- Lifts a thin steel dust strip (16 wide, 0.08 thick) over a bridge inside a moving carriage. One at each end of the bridge; 100,000 a year.
- Datum: carriage's middle, at the bridge's underside; x outward.
- Bridge: ends at x = 9, top at 3, upper edge chamfered by 1. It stands on a neck, 9.6 wide, that ends flush with it. An M3 thread enters the neck's end face at height -5.
- The passage is 20 wide with its ceiling at 5.7. Material below starts at -8.
- The strip lies at -0.5 outside the carriage, over an 11 wide slot. It must not bend tighter than 26 radius.
- When a new strip is threaded in, its loose end must be led up from the slot.
- A removable shoe, which presses the strip down again, has to latch onto this part beside the strip.
- Available length: to x = 20.
- Constant sliding, some dust.

Steel slides over this part all day, so it is acetal, which runs dry with low friction. Moulding gives the curved top at no extra cost.

The top follows a 26 mm radius at the crest and then falls at 24 degrees. A saddle reaches over the bridge to x = 2, where it is 2.1 mm thick. The outer tongue narrows to 9 mm so that it dips into the slot. Its tip lies 0.7 mm below the strip's normal level and catches a loose end from underneath.

Two rails, 1.3 mm wide, run beside the strip with 0.5 mm of clearance. Each has a 0.6 mm tooth for the shoe's latch.

A 2 mm lug hangs down the neck's end face for the M3 screw. Its hole is a slot open at the bottom, so the mould opens straight up and down without a side core.

The model, in CadQuery:

```python
"""Strip guide. Its tongue starts below the deck and leads the strip's end up through the window; its saddle carries the wave's crest.
Two rails beside the strip carry the shoe and hold it by their teeth."""

from math import cos, radians, sin, sqrt, tan
import cadquery as cq

BODY = 48
HALF = BODY / 2
GROOVE_DEPTH = 1.5
DECK = HALF - GROOVE_DEPTH
DRAFT = 1
STRIP_T = 0.08  # with rounded edges; bent to the wave's radius it bears 300 MPa
WAVE_R, WAVE_ANGLE, WAVE_FLAT = 26, 24, 3  # the strip's wave inside the carriage
PLATE_L = 48
LEG_FOOT = 23
WINDOW_W = 20
BRIDGE_TOP = 26
BRIDGE_L = 18
BRIDGE_CHAMFER = 1
WIPER_T = 4
GUIDE_PLAY, RAMP_W, SADDLE_FROM, RAMP_LAND, TONGUE_FROM = 0.2, 15, 2, 0.8, 13
GUIDE_LUG_W, GUIDE_LUG_T, GUIDE_LUG_H, GUIDE_SCREW_Z, GUIDE_SLOT_R = 9, 2, 7.6, 18, 1.7
RAIL_W, RAIL_H, RAIL_WEB = 1.3, 1.2, 3.5
CATCH_X = 11.4
CATCH_H = 0.6
CATCH_LAND = 0.5
CATCH_ANGLE = 70
CATCH_LEAD = 25
GUIDE_END, GUIDE_HALF = PLATE_L / 2 - WIPER_T, WINDOW_W / 2 - GUIDE_PLAY


def both_sides(points):
    return points + [(-u, v) for u, v in reversed(points)]


def wave_height():
    return (2 * WAVE_R + STRIP_T) * (1 - cos(radians(WAVE_ANGLE))) + WAVE_FLAT * sin(radians(WAVE_ANGLE))


def ramp_height(x):
    """The guide's top: the wave's crest, and from there its slope, straight down into the slot."""
    slope, centre = radians(WAVE_ANGLE), DECK - LEG_FOOT + wave_height() - WAVE_R
    return centre + (sqrt(WAVE_R ** 2 - x ** 2) if x < WAVE_R * sin(slope) else WAVE_R / cos(slope) - x * tan(slope))


def ramp_side(end, underside):
    crest_end = WAVE_R * sin(radians(WAVE_ANGLE))
    crest = [(x, ramp_height(x)) for x in (SADDLE_FROM, BRIDGE_L / 2, crest_end)]
    saddle = BRIDGE_TOP - LEG_FOOT
    side = cq.Workplane("XZ").moveTo(*crest[0]).threePointArc(crest[1], crest[2])
    for point in [(end, ramp_height(end)), *underside, (BRIDGE_L / 2, 0), (BRIDGE_L / 2, saddle - BRIDGE_CHAMFER),
                  (BRIDGE_L / 2 - BRIDGE_CHAMFER, saddle), (SADDLE_FROM, saddle)]:
        side = side.lineTo(*point)
    return side.close()


def catch_side(x, z, way):
    """A tooth that stands on z with its steep face at x; way 1 on the guide's rail, -1 under the shoe's arm."""
    steep, lead = CATCH_H / tan(radians(CATCH_ANGLE)), CATCH_H / tan(radians(CATCH_LEAD))
    corners = ((0, 0), (steep + CATCH_LAND + lead, 0), (steep + CATCH_LAND, CATCH_H), (steep, CATCH_H))
    return [(x + way * along, z + way * up) for along, up in corners]


start, lean = BRIDGE_L / 2, GUIDE_LUG_H * tan(radians(DRAFT))
ramp_end = TONGUE_FROM + (ramp_height(TONGUE_FROM) - RAMP_LAND) / tan(radians(WAVE_ANGLE))
ramp = ramp_side(ramp_end, [(ramp_end, 0)])
tongue = ramp_side(GUIDE_END, [(GUIDE_END, ramp_height(GUIDE_END) - RAMP_LAND), (TONGUE_FROM, 0)])
screw_z = GUIDE_SCREW_Z - LEG_FOOT

guide = ramp.extrude(RAMP_W / 2, both=True).union(tongue.extrude(GUIDE_LUG_W / 2, both=True))
web = cq.Workplane("XY", origin=(start, 0, 0)).box(RAIL_WEB, 2 * GUIDE_HALF, RAIL_H, centered=(False, True, False))
guide = guide.union(web)

for way in (1, -1):
    middle = way * (GUIDE_HALF - RAIL_W / 2)
    rail = cq.Workplane("XY", origin=(start, middle, 0)).box(GUIDE_END - start, RAIL_W, RAIL_H, centered=(False, True, False))
    catch = (
        cq.Workplane("XZ", origin=(0, middle, 0))
        .polyline(catch_side(CATCH_X, RAIL_H, 1)).close()
        .extrude(RAIL_W / 2, both=True)
    )
    guide = guide.union(rail.union(catch))

lug = (
    cq.Workplane("XY", origin=(start + GUIDE_LUG_T / 2, 0, 0))
    .rect(GUIDE_LUG_T, GUIDE_LUG_W)
    .workplane(offset=-GUIDE_LUG_H)
    .rect(GUIDE_LUG_T, GUIDE_LUG_W - 2 * lean)
    .loft()
)
guide = guide.union(lug)

slot_plane = cq.Workplane("YZ", origin=(start, 0, 0))
slot_end = slot_plane.center(0, screw_z).circle(GUIDE_SLOT_R).extrude(GUIDE_LUG_T)
slot = (
    cq.Workplane("YZ", origin=(start, 0, 0))
    .polyline(both_sides([(GUIDE_SLOT_R + lean, -GUIDE_LUG_H), (GUIDE_SLOT_R, screw_z)])).close()
    .extrude(GUIDE_LUG_T)
    .union(slot_end)
)

result = guide.cut(slot)
```
